In front of the mast's top on a driverless pallet stacker, a plastic tray of less than 1 kg closes the sensor head from below and needs something to hang on. The tray is 3 mm thick, 480 mm wide and 284 long, and its floor rises forward at 14°; the upright steel web that must carry it is 390 mm wide and stands 3 mm ahead of the tray's rear edge. Along the slope from that edge, the tray has M6 screw holes at 45 and 112 mm, 80 either side of the middle, and a 34 mm hole for a cable conduit at 74, 140 to the left. One per truck, 300 a year.

The load is trivial, so threads set the thickness. 6 mm of S235 gives M6 screws a full diameter of engagement, and the tray can be taken down from below without loose nuts.

The plate lies on the tray's floor at the same 14°. It is 390 wide, as long as the web, so the weld can run the whole width. It reaches 135 mm along the slope, 23 beyond the front screws, with the front corners rounded by 10.

Its rear edge starts 5.3 mm from the tray's edge. There the upper corner of the square-cut edge just touches the web, and the tilt opens a 1.5 mm gap at the lower one. The weld is a fillet along the top, where the two touch; the gap stays open, as a bead below would hold the tray off the plate.

The conduit's 34 mm hole repeats the tray's. The piece is flat, so it is a single laser cut, tapped afterwards and painted after welding.

The model, in FreeCAD:

```python
"""Tray flange."""

import FreeCAD as App
import Part
from FreeCAD import Vector
from math import cos, radians, sin

SIDES = (-1, 1)
COVER_WALL = 3
TRAY_X = (126, 410)
TRAY_SLOPE = 14
TOP_BRIDGE_X = 125
RISER_AT = (200, 140)
RISER_D = 34
HEAD_T = 4
TRAY_SCREWS = [(x, s * 80) for x in (45, 112) for s in SIDES]
TRAY_FLANGE_T = 6


def holes(diameter, spots):
    """Cutters for holes right through the flange."""
    return [Part.makeCylinder(diameter / 2, TRAY_FLANGE_T + 2, Vector(x, y, -1)) for x, y in spots]


heel = (TOP_BRIDGE_X + HEAD_T - TRAY_X[0] + (COVER_WALL + TRAY_FLANGE_T) * sin(radians(TRAY_SLOPE))) / cos(radians(TRAY_SLOPE))
flange = Part.makeBox(135 - heel, 2 * 195, TRAY_FLANGE_T, Vector(heel, -195, 0))
corners = [e for e in flange.Edges if e.CenterOfMass.x > 134 and abs(e.CenterOfMass.z - TRAY_FLANGE_T / 2) < 0.01]
flange = flange.makeFillet(10, corners)
flange = flange.cut(holes(6, TRAY_SCREWS) + holes(RISER_D, [(RISER_AT[0] - TRAY_X[0], RISER_AT[1])]))

result = flange
Part.show(result)
```
